Please design the case that carries the sweeping roller's motor and gears.

Datum: the roller's axis and the case's inner plane; sizes in mm, w outward.
- The roller's square peg enters on the axis. Its gear, 19.6 across, sits at w 5.8 to 10.2, and its hub runs in a 10 x 15 x 4 bearing at w 1.5.
- Idler, 22.4 across, same w: 9.9 forward, 17.1 up. First gear, 24.7 across, 8.6 long: 16.9 forward, 29.7 up. Both turn on 2 mm pins.
- Motor, 27.7 across: 4.7 forward, 38.5 up. Two M2.5 holes 16 apart; a 10 mm boss stands 2.6 off its face.
- A lid closes the case at w 10.5. The wheel housing stands at w 12.3.
- The underside's bulge leaves a 12.1 radius round the axis.
- Chassis: two 5.35 square sockets, 1.5 deep, floors 3.0 below the axis, at w 3.9, 26.5 forward and 19.5 behind; 2.6 x 8 thread-forming screws, as in the lid, come from below. A saddle under the motor's can, at w -30.6, carries its free end.

A jammed roller takes 0.25 N·m. 50,000 a year.

Shaft distances must hold to a few hundredths under a jam, so bearing seat, pin bosses and motor face are all in one moulding of glass-filled nylon.

The case is a row of round cups, each 0.7 mm clear of its gear, with 1.4 mm walls. Round the roller's gear that makes 9.8 + 0.7 + 1.4 = 11.9 mm, just inside the bulge's 12.1 mm.

The motor's seat is sunk 1.5 mm below the inner plane. Its 2.6 mm boss then ends at 1.1 mm, under the 1.5 mm floor, and stays out of the gears' way.

The lid's three screw bosses stop 2.4 mm below the rim, so their heads can sink in and clear the wheel housing.

Two open struts, 5.2 mm thick, run down to square feet that drop into the chassis' sockets. The feet are 46 mm apart, so 0.25 N·m loads them with only 5.4 N. The sockets take the side load, and the screws just hold the feet down. Both feet stand in one line, so the chassis' saddle carries the motor's overhang. Side cores form the screw holes.

The part in build123d (millimetres):

```python
"""Roller gear case. The origin is on the roller's axis in the inner plane; x points forward, y down, and z = -w in the finished part."""

import functools
import math
from build123d import *

DRAFT = 0.6
FILLET = 1
PILOT = 2.1
PILOT_DEPTH = 7.4
PINION, FIRST_WHEEL = (12, 0.5, 0.3), (48, 0.5, -0.3)
STAGE_PINION = (12, 0.6, 0.3)
IDLER, ROLLER_WHEEL = (36, 0.6, -0.3), (30, 0.6, 0.3)
GEAR_PIN = 2
CASE_WALL = 1.4
CASE_FLOOR = 1.5
GEAR_ROOM = 0.7
FACE_370, FACE_385 = (17, 3, 6.4, 1.5, 2), (16, 2.5, 10, 2.6, 2.3)  # faces of can motors: hole spacing, thread, boss, its height, D-cut shaft
ROLLER_Y = -28.5
ROLLER_Z = 78
ROLLER_BOX_X = -78.6
ROLLER_BOX_W = 10.5
ROLLER_BOX_SEAT = 81
ROLLER_FOOT = 5.2
ROLLER_BOX_SCREWS = [(-82.5, -2), (-82.5, -48)]


def polar(r, angle, about=(0, 0)):
    return (about[0] + r * math.cos(math.radians(angle)), about[1] + r * math.sin(math.radians(angle)))


def poly(*points, r=0):
    """A closed outline; a pair of points in a list is an arc through the first to the second."""
    edges, here = [], points[0]
    for step in (*points[1:], points[0]):
        arc = isinstance(step, list)
        there = step[1] if arc else step
        if math.dist(here, there) > 1e-6:
            edges.append(Edge.make_three_point_arc(here, step[0], there) if arc else Edge.make_line(here, there))
        here = there
    face = Face(Wire(edges))
    return face.fillet_2d(r, face.vertices()) if r else face


def disc(d, at=(0, 0)):
    return Pos(*at) * Face(Wire.make_circle(d / 2))


def slot(a, b, w):
    """Round-ended, from centre a to centre b."""
    way = math.degrees(math.atan2(b[1] - a[1], b[0] - a[0]))
    at_a, at_b = ([polar(w / 2, way + k, p) for k in turns] for p, turns in ((a, (90, 180, 270)), (b, (-90, 0, 90))))
    return poly(at_a[0], at_a[1:], at_b[0], at_b[1:])


def faces_of(outlines):
    return [f for o in outlines for f in faces_of(o)] if isinstance(outlines, (list, tuple)) else list(outlines.faces())


def upward(face):
    return face if face.normal_at().Z > 0 else -face


def pitch_r(gear):
    return gear[0] * gear[1] / 2


def tip_r(gear):
    return pitch_r(gear) + gear[1] * (1 + gear[2])


ALONG_Y = Plane.XZ


def prisms(outlines, start, end, draft=DRAFT, on=Plane.XY):
    plane, way, solids = on.offset(start), on.z_dir * math.copysign(1, end - start), []
    for face in faces_of(outlines):
        solid = extrude(plane * upward(face), abs(end - start), dir=way, mode=Mode.PRIVATE).solid()
        if draft:
            sides = [f for f in solid.faces() if abs(f.normal_at().dot(way)) < 0.5]
            solid = solid.draft(sides, Plane(plane.origin, z_dir=way), draft)
        solids.append(solid)
    return solids


def prism(*args, **words):
    return prisms(*args, **words)[0]


def pad(*args, **words):
    add(prisms(*args, **words))


def pocket(*args, **words):
    add(prisms(*args, **words), mode=Mode.SUBTRACT)


def rounded(solid, r, rim_z):
    """Rounds the solid's ridges, but for those at the height of its rim."""
    normals = {}
    for face in solid.faces():
        for edge in face.edges():
            normals.setdefault(edge, []).append(face.normal_at(edge @ 0.5))
    ridges = [edge for edge, both_ways in normals.items() if both_ways[0].get_angle(both_ways[-1]) > 5 and not solid.is_inside(edge @ 0.5 + (both_ways[0] - both_ways[-1]) * 0.1)]
    return solid.fillet(r, [edge for edge in ridges if abs(edge.center().Z - rim_z) > 0.01])


def cups(outlines, start, end, r=FILLET, draft=DRAFT):
    """Prisms with their far ends and their corners rounded."""
    return [rounded(solid, r, start) for solid in prisms(outlines, start, end, draft)]


def hollow(*args, **words):
    add(cups(*args, **words), mode=Mode.SUBTRACT)


def rods(d, places, start, end, on=Plane.XY):
    return prisms([disc(d, at) for at in places], start, end, 0, on)


def turned(*profile, at=(0, 0), start=0, arc=360):
    """A profile of (radius, z) turned about an upright axis."""
    face = Rot(0, 0, start) * (Plane.XZ * poly(*profile))
    return Pos(*at) * revolve(face, Axis.Z, arc, mode=Mode.PRIVATE).solid()


def lead_in(d, z, way, at=(0, 0), size=0.4):
    """Chamfers the mouth, at z, of a hole that runs toward `way`."""
    add(turned((0, z), (d / 2 + size, z), (d / 2 - 0.1, z + way * (size + 0.1)), (0, z + way * (size + 0.1)), at=at), mode=Mode.SUBTRACT)


def built(make):
    """Each piece is built once."""
    return functools.cache(make)


def train(*stages):
    centres = [(0, 0)]
    for wheel, pinion, way in stages:
        centres.append(polar(pitch_r(wheel) + pitch_r(pinion), way, centres[-1]))
    return centres


ROLLER_STAGES = [(ROLLER_WHEEL, IDLER, -60), (IDLER, STAGE_PINION, -61), (FIRST_WHEEL, PINION, -144.5)]  # 10:1
ROLLER_TRAIN = train(*ROLLER_STAGES)
ROLLER_EARS = [(-7.6, -15.9), polar(18.6, -35, ROLLER_TRAIN[2]), polar(17.5, 170, ROLLER_TRAIN[3])]
EAR_D = 5.6
CUP_DEEP = 2.4


def motor_screws(stages, face=FACE_370):
    return [polar(face[0] / 2, stages[-1][2] + k, train(*stages)[-1]) for k in (90, -90)]


ROLLER_GEAR_FROM = 5.8
HUB_BEARING = (10, 15, 4)


def lobes(stages):
    """Centre and inside radius of the room for each wheel and for the motor's screws."""
    return list(zip(train(*stages), [*(tip_r(wheel) + GEAR_ROOM for wheel, _, _ in stages), 12]))


def ear_outlines(stages, ears, wide=EAR_D):
    """Each screw's ear, tied to the lobes beside it."""
    outlines = []
    for at in ears:
        gaps = [(math.dist(at, centre) - r, centre) for centre, r in lobes(stages)]
        near = [centre for gap, centre in gaps if gap < min(gaps)[0] + 0.6]
        x, y = (sum(c[k] for c in near) / len(near) - at[k] for k in (0, 1))
        outlines.append(slot(at, polar(4, math.degrees(math.atan2(y, x)), at), wide))
    return outlines


def case_features(stages, ears, depth, pins, sunk=0, face=FACE_370, drop=0):
    """A cup round the gears, with screw bosses `drop` under its rim, blind bosses for the pins (place, diameter, height, foot of the pin) and the motor's seat, `sunk` under the floor."""
    motor = train(*stages)[-1]
    pad([disc(2 * (r + CASE_WALL), at) for at, r in lobes(stages)], depth, 0)
    pad(ear_outlines(stages, ears), depth - drop, depth - drop - 8.2)
    hollow([disc(2 * r, at) for at, r in lobes(stages)], depth, CASE_FLOOR, CASE_WALL / 2)
    if sunk:
        pad(disc(26, motor), 0.5, -sunk, 0)
        pocket(disc(23.2, motor), CASE_FLOOR + 1, CASE_FLOOR - sunk, 0)
    add([prism(disc(d, at), high, min(foot - 0.8, 0.5), -DRAFT * (foot > 0)) for at, d, high, foot in pins])
    holes = [*[prism(disc(GEAR_PIN - 0.02, at), foot, depth, 0) for at, _, _, foot in pins], *rods(PILOT, ears, depth - drop - PILOT_DEPTH, depth)]
    add([*holes, *rods(face[2] + 0.15, [motor], -2, 2), *rods(face[1] + 0.3, motor_screws(stages, face), -2, 2)], mode=Mode.SUBTRACT)


IDLER_PIN = (1.3, 10)
BOX_PIN = (-0.7, 12)
ROLLER_SUNK = 1.5
ROLLER_FEET = [y - ROLLER_Y for _, y in ROLLER_BOX_SCREWS]
FOOT_V, FOOT_W = ROLLER_BOX_SEAT - ROLLER_Z, ROLLER_BOX_X - ROLLER_BOX_SCREWS[0][0]


def roller_case_pilots():
    """Side cores for the two screws that hold the gear case to the chassis."""
    return rods(PILOT, [(u, -FOOT_W) for u in ROLLER_FEET], PILOT_DEPTH - FOOT_V, -80, ALONG_Y)


@built
def make_roller_case():
    (front, rear), v, half, seat = ROLLER_FEET, FOOT_V, ROLLER_FOOT / 2, ROLLER_GEAR_FROM - 0.2
    with BuildPart() as piece:
        front_leg = poly((front + half, v), (front - half, v), (front - half, v - 8), (front - 9, v - 14), (front + half, v - 26)) - poly((front - 0.5, v - 9.5), (front + 0.8, v - 9.5), (front + 0.8, v - 21), (front - 5, v - 14.5))
        rear_leg = poly((rear - half, v), (rear + half, v), (rear + half, v - 3), (-10.5, v - 3), (-7, v - 11.5), (rear - half, v - 8.5)) - poly((rear + 3.2, v - 5), (-13.2, v - 5), (-12.2, v - 8.2), (rear + 3.2, v - 7.4))
        pad([front_leg, rear_leg], FOOT_W + half, FOOT_W - half, 0)
        pins = [(ROLLER_TRAIN[1], 3.6, seat, IDLER_PIN[0]), (ROLLER_TRAIN[2], 5, CASE_FLOOR + 0.2, BOX_PIN[0])]
        case_features(ROLLER_STAGES, ROLLER_EARS, ROLLER_BOX_W, pins, ROLLER_SUNK, FACE_385, CUP_DEEP)
        pad(disc(HUB_BEARING[1] + 3), seat, 1, -DRAFT)
        add([*rods(HUB_BEARING[1] - 0.08, [(0, 0)], CASE_FLOOR, seat), *rods(12.6, [(0, 0)], -1, CASE_FLOOR)], mode=Mode.SUBTRACT)
        lead_in(HUB_BEARING[1], seat, -1, size=0.3)
        mirror(about=Plane.XY, mode=Mode.REPLACE)  # up to here z = w, from here on z = -w
        add(roller_case_pilots(), mode=Mode.SUBTRACT)
    return piece.part


result = make_roller_case()
```
